Design the melting conductor of a 200 A gG fuse link, which lies in packed quartz sand. Two work in parallel, one on each side of the contact blades. Datum: the link's middle, on the blades' mid-plane.

- It joins two blade stubs, 5.9 mm thick and 15 high. Their ends are 20.5 either side of the middle, and their faces are free out to 25.5.
- Room: 18.5 to the side of the mid-plane.
- Each conductor carries 100 A. The pair must hold 250 A for 3 h and open within 3 h at 320 A.
- On a 50 kA fault at 690 V it must melt in about a millisecond, and build enough arc voltage to force the current down.
- A bead of tin at the middle, which dissolves copper when it melts near 230 °C, is available for slow overloads. It must stay in place when first melted on.
- Heating must not strain the joints.
- Make 400,000 a year.

Copper tape, 15 × 0.2 mm, is pierced, cropped and bent on a multi-slide. The tape comes at the strip's full width, so its edges need no trimming.

Six rows of three holes set the short-circuit behaviour. Each row's three 4 mm holes take 12 mm of the width and leave 3 mm of copper, or 0.6 mm². The pair's 1.2 mm² melts at about 1.2² × 90,000 = 130,000 A²s, within a millisecond at 50 kA. Six arcs in series share the 976 V peak, about 163 V each.

A rounded V-groove 1 mm deep crosses the middle and holds the tin. The nearest rows are oblong holes whose edges lie 2 mm from the middle, so the bead can reach their necks. The other rows are diamonds. Whether it opens between 250 and 320 A must be tested.

The span is cranked 4 mm off the stubs, which puts sand on both faces and lets the strip flex as it grows. The outer holes stay about 0.5 mm clear of the bends. Each 5 mm tab overlaps its stub by 4.5 mm.

The model, in CadQuery:

```python
"""Element."""

from math import radians, tan
import cadquery as cq

BODY_L = 63
BLADE_T = 6
STUB_L = 11
TENON_PLAY = 0.1
STRIP_T, STRIP_W, STRIP_R = 0.2, 15, 0.4
TAB_L, TAB_OVERHANG, CRANK, CRANK_ANGLE, GROOVE_DEPTH = 5, 0.5, 4, 80, 1.2
HOLES, HOLE_PITCH, FIRST_ROW, ROW_PITCH = 3, 5, 3, 7
HOLE_L, OBLONG_W, DIAMOND_W, DIAMOND_R = 4, 2, 2.8, 0.5
BODY_END = BODY_L / 2
STUB_T = BLADE_T - TENON_PLAY
TAB_X = (STUB_T + STRIP_T) / 2
SPAN_X = TAB_X + CRANK
TAB_START = BODY_END - STUB_L - TAB_OVERHANG
HALF_LINE = [(SPAN_X, GROOVE_DEPTH), (SPAN_X, TAB_START - CRANK / tan(radians(CRANK_ANGLE))), (TAB_X, TAB_START), (TAB_X, TAB_START + TAB_L)]
STRIP_LINE = [(x, -z) for x, z in reversed(HALF_LINE)] + [(SPAN_X - GROOVE_DEPTH, 0)] + HALF_LINE


def strip_profile():
    """The bent strip seen from its edge: up one side of its middle line and back down the other."""
    bend_r = STRIP_R + STRIP_T / 2
    profile = cq.Workplane("XZ").moveTo(TAB_X - STRIP_T / 2, -TAB_START - TAB_L)
    for line in (STRIP_LINE, STRIP_LINE[::-1]):
        points = [cq.Vector(x, z) for x, z in line]
        runs = [(q - p).normalized() for p, q in zip(points, points[1:])]
        sides = [cq.Vector(-run.y, run.x) * (STRIP_T / 2) for run in runs]
        for i, corner in enumerate(points[1:-1]):
            setback = bend_r * tan(runs[i].getAngle(runs[i + 1]) / 2)
            start = corner - runs[i] * setback + sides[i]
            end = corner + runs[i + 1] * setback + sides[i + 1]
            profile = profile.lineTo(start.x, start.y).tangentArcPoint((end.x, end.y), relative=False)
        near, far = points[-1] + sides[-1], points[-1] - sides[-1]
        profile = profile.lineTo(near.x, near.y).lineTo(far.x, far.y)
    return profile.close()


def neck_holes():
    """One half of the element: a row of oblong holes by the groove, then two rows of diamonds."""
    x, y = DIAMOND_W / 2 - DIAMOND_R, HOLE_L / 2 - DIAMOND_R
    diamond = cq.Workplane("XY").polyline([(x, 0), (0, y), (-x, 0), (0, -y)]).close().offset2D(DIAMOND_R).val()
    across = [(n - (HOLES - 1) / 2) * HOLE_PITCH for n in range(HOLES)]
    diamonds = (
        cq.Workplane("ZY")
        .pushPoints([(FIRST_ROW + n * ROW_PITCH, w) for n in (1, 2) for w in across])
        .eachpoint(lambda loc: diamond.moved(loc), True)
        .extrude(-2 * SPAN_X)
    )
    oblongs = (
        cq.Workplane("ZY")
        .pushPoints([(FIRST_ROW, w) for w in across])
        .slot2D(HOLE_L, OBLONG_W, 90)
        .extrude(-2 * SPAN_X)
    )
    return diamonds.union(oblongs)


holes = neck_holes()
element = strip_profile().extrude(STRIP_W / 2, both=True).cut(holes).cut(holes.mirror("XY"))

result = element
```
